Above the camera window of an underwater vehicle, the frame needs a member that ties its front hoop to its bow and keeps ropes and steelwork off the window.

- Upper end: the crown of a 20 mm tube hoop. Take the crown's axis as zero. The hoop runs across the vehicle and bends down on both sides there, with a radius of 60.
- Lower end: a straight 20 mm tube, also running across, 315 ahead and 87 below.
- Both joints are welded.
- The window's guard reaches up to 110 below zero, as far as 266 ahead.
- 300 N downward at any point must leave no lasting bend.
- Salt water, often lifted out; no water may stay inside.
- Yearly need: 12.

The shortest tie between the two joints is a straight tube, 327 from axis to axis and 15° down toward the bow. It needs no bending, only a saw and a notching jig. With 300 N at its middle, a 20 x 1.5 tube in 316 sees 65 MPa, well under the 205 or so at which it yields.

The notches differ. The lower one meets a straight tube. The upper one sits on a bend, whose surface falls away on both sides, so it is cut 0.4 deeper and set 0.2 toward the bend's centre. Otherwise the saddle's lower quarters would touch first and hold the rest off.

Welded ends close the tube. A 4 mm hole near the low end, 11 from the bow tube's axis, lets the water out, and a second, three tenths of the way down from the hoop, lets air in.

The part in build123d (millimetres):

```python
"""Ridge tube."""

from collections import namedtuple
from math import atan, cos
from build123d import *

FORE = (1, 0, 0)
PORT = (0, 1, 0)
PITCH = {3: 0.5, 4: 0.7, 5: 0.8, 6: 1.0, 8: 1.25, 10: 1.5, 12: 1.75, 16: 2.0, 20: 2.5, 24: 3.0}
POINT = 0.3  # a drill's point, in diameters
Bore = namedtuple("Bore", "at way d depth kind through sink", defaults=("drill", True, None))
Tube = namedtuple("Tube", "corners radii hosts feet", defaults=((),))


def frame(origin, z_dir, x_dir=None):
    return Location(Plane(origin, x_dir=x_dir, z_dir=z_dir))


def tap_drill(d):
    return round(d - PITCH[d] + 0.001, 1)


def drilled_depth(hole):
    """How far the drill's full diameter goes: three pitches past a blind thread, 1 past a blind reamed seat."""
    return hole.depth + (0 if hole.through else {"tap": 3 * PITCH.get(hole.d, 0), "ream": 1, "drill": 0}[hole.kind])


TUBE_D, TUBE_WALL, BEND_R = 20, 1.5, 60
NOTCH_D, NOTCH_GAP, NOTCH_SHORT, DRAIN_D = 20.5, 0.1, 5, 4  # the cage floods through drain holes
DRAIN_AT_WELD, DRAIN_AT_CAP = 11, 13  # each foot empties through a hole just over its weld or its end cap
CAGE_Y = 400
HOOP_X = (-310, 300)
KNEE_Z, PEAK_Z = 475, 585
BOW_X = 615
BOW_Z = 496
ROOF = atan((PEAK_Z - KNEE_Z) / CAGE_Y)
RIDGE_Z = PEAK_Z - BEND_R * (1 / cos(ROOF) - 1)
RIDGE_EASE = (0.2, 0.4)
RIDGE_END = (BOW_X - HOOP_X[1], 0, BOW_Z - RIDGE_Z)
RIDGE = Tube([(0, 0, 0), RIDGE_END], [], [((0, 0, -RIDGE_EASE[0]), PORT, RIDGE_EASE[1]), (RIDGE_END, PORT)], (-1,))


def drill(holes):
    """Cuts holes in the open part. A blind one ends in the drill's point."""
    cutters = []
    for hole in holes:
        r, deep = hole.d / 2, drilled_depth(hole)
        core = {"tap": tap_drill(hole.d) / 2 if hole.kind == "tap" else 0, "ream": r - 0.1, "drill": r}[hole.kind]
        mouth = [(r, 0)]
        if hole.sink:
            wide, low = hole.sink[0] / 2, hole.sink[1]
            mouth = [(wide, 0), (wide, low), (r, low)] if low else [(wide, 0), (r, wide - r)]
        foot = [(0, deep)] if hole.through else [(core, hole.depth), (core, deep), (0, deep + 2 * POINT * core)]
        corners = list(dict.fromkeys([(0, 0), *mouth, (r, hole.depth), *foot]))
        cutters.append(frame(hole.at, hole.way) * Solid.revolve(Face(Wire.make_polygon([(x, 0, z) for x, z in corners])), 360, Axis.Z))
    add(cutters, mode=Mode.SUBTRACT)


def tube_corners(tube):
    """The centre line's corners; a notched end stops short of the other tube's axis."""
    corners = [Vector(c) for c in tube.corners]
    for host, end, near in zip(tube.hosts, (0, -1), (1, -2)):
        if host:
            corners[end] += (corners[near] - corners[end]).normalized() * NOTCH_SHORT
    return corners


def tube_holes(tube):
    """The notches, a drain hole across each foot, and one through the longest straight."""
    holes = []
    for host, near in zip(tube.hosts, (1, -2)):
        if host:
            at, way = Vector(host[0]), Vector(host[1]).normalized()
            away = way.cross((at - Vector(tube.corners[near])).cross(way)).normalized()
            holes.append(Bore(tuple(at + away * ((NOTCH_D - TUBE_D) / 2 - NOTCH_GAP - sum(host[2:])) - way * TUBE_D), tuple(way), NOTCH_D, 2 * TUBE_D))
    for end in tube.feet:
        at, host = Vector(tube.corners[end]), tube.hosts[end]
        up = (Vector(tube.corners[-2 if end else 1]) - at).normalized()
        across = up.cross(Vector(host[1] if host else FORE))
        at += up * (DRAIN_AT_WELD / across.length if host else DRAIN_AT_CAP)
        holes.append(Bore(tuple(at - across.normalized() * TUBE_D / 2), tuple(across.normalized()), DRAIN_D, TUBE_D))
    a, b = max(zip(map(Vector, tube.corners), map(Vector, tube.corners[1:])), key=lambda ends: round((ends[1] - ends[0]).length))
    along = (b - a).normalized()
    across = along.cross(Vector(FORE if abs(along.X) < 0.5 else PORT)).normalized()
    return [*holes, Bore(tuple(a + (b - a) * 0.3 - across * TUBE_D / 2), tuple(across), DRAIN_D, TUBE_D)]


tube = RIDGE

corners = tube_corners(tube)
with BuildPart() as part:
    with BuildLine():
        FilletPolyline(*corners, radius=tube.radii) if tube.radii else Line(*corners)
    with BuildSketch(Plane(corners[0], z_dir=corners[1] - corners[0])):
        Circle(TUBE_D / 2)
        Circle(TUBE_D / 2 - TUBE_WALL, mode=Mode.SUBTRACT)
    sweep()
    drill(tube_holes(tube))

result = part.part
```
